- Inside the spring can of a 12 kV switch, this screw anchors the plate against which two nested closing springs are squeezed.
- Datum: the can's pivot axis, which crosses the screw's line.
- The can's end plug reaches 10 mm to each side of the axis and has a 10.5 mm bore. The screw must be fixed in it without play.
- On the spring side, the plate's spring face lies 133.9 mm from the axis. The plate is 8 mm thick, is tapped M10 and sits on the far side of that face.
- Between plate and plug, a floor with a 15 mm bore slides 40 mm along the screw.
- The springs are 190 and 171 mm long when free and 115 mm when fitted. A fitter must be able to draw them together with a spanner.
- Pull on the screw: up to 1,580 N, 2,000 times.
- Quantity: 2,000 a year.

This screw does two jobs: it holds the springs' plate for life, and it serves as the puller that fits the springs. It is turned from 14 mm drawn C45 bar, with M10 threads at both ends.

- **Shank 14 mm:** it passes through the floor's 15 mm bore and forms a shoulder at each end. One locates the plate, the other sits on the plug's inner face. Two nuts outside the plug clamp it there and lock each other.
- **Long thread:** it runs 56 mm past the pivot axis, though the nuts reach only 27. Its end lies 190 mm from the plate, level with the free outer spring. After a push of about 20 mm by hand, a nut on a short tube catches and draws the springs together.
- **Plate end:** the springs push the plate off its shoulder, so the thread carries the load and is secured with thread locker. The weakest section is the 7.8 mm relief: 1,580 / 48 mm² = 33 MPa.

The part in CadQuery (millimetres):

```python
"""Tension screw."""

import cadquery as cq
from math import cos, dist, radians, sin

SHAFT_Z = 70
MAIN = (65, SHAFT_Z)
CARRIER_R = 56
CARRIER_AT = 100
CAN = (300, SHAFT_Z)
PLUG_L = 20
LINK_L = 107
SCREW_END = 56
GUIDE_L = 132
FLOOR_T = 7
PLATE_AT = LINK_L + 2
PLATE_T = 8
SCREW_SHANK = 14
ORIGIN = (0, 0)


def polar(r, angle, about=ORIGIN):
    return about[0] + r * cos(radians(angle)), about[1] + r * sin(radians(angle))


CARRIER_PIN = polar(CARRIER_R, CARRIER_AT, MAIN)
CAN_REACH = dist(CARRIER_PIN, CAN)
CLOSING_ENDS = (PLATE_AT + PLATE_T, LINK_L + GUIDE_L - FLOOR_T)  # from the carrier pin


def make_tension_screw(lead=0.5):
    """Its long thread draws the closing spring together for fitting; then the nuts lock its shoulder on the plug.

    Both ends are chamfered by lead."""
    seat = CLOSING_ENDS[0] - CAN_REACH
    start = seat - PLATE_T
    return (
        cq.Workplane("XZ")
        .polyline([
            (0, start),
            (10 / 2 - lead, start),
            (10 / 2, start + lead),
            (10 / 2, seat - 2.5),
            (7.8 / 2, seat - 2.5),
            (7.8 / 2, seat),
            (SCREW_SHANK / 2, seat),
            (SCREW_SHANK / 2, -PLUG_L / 2),
            (10 / 2, -PLUG_L / 2),
            (10 / 2, SCREW_END - lead),
            (10 / 2 - lead, SCREW_END),
            (0, SCREW_END),
        ])
        .close()
        .revolve(360, (0, 0, 0), (0, 1, 0))
    )


result = make_tension_screw()
```
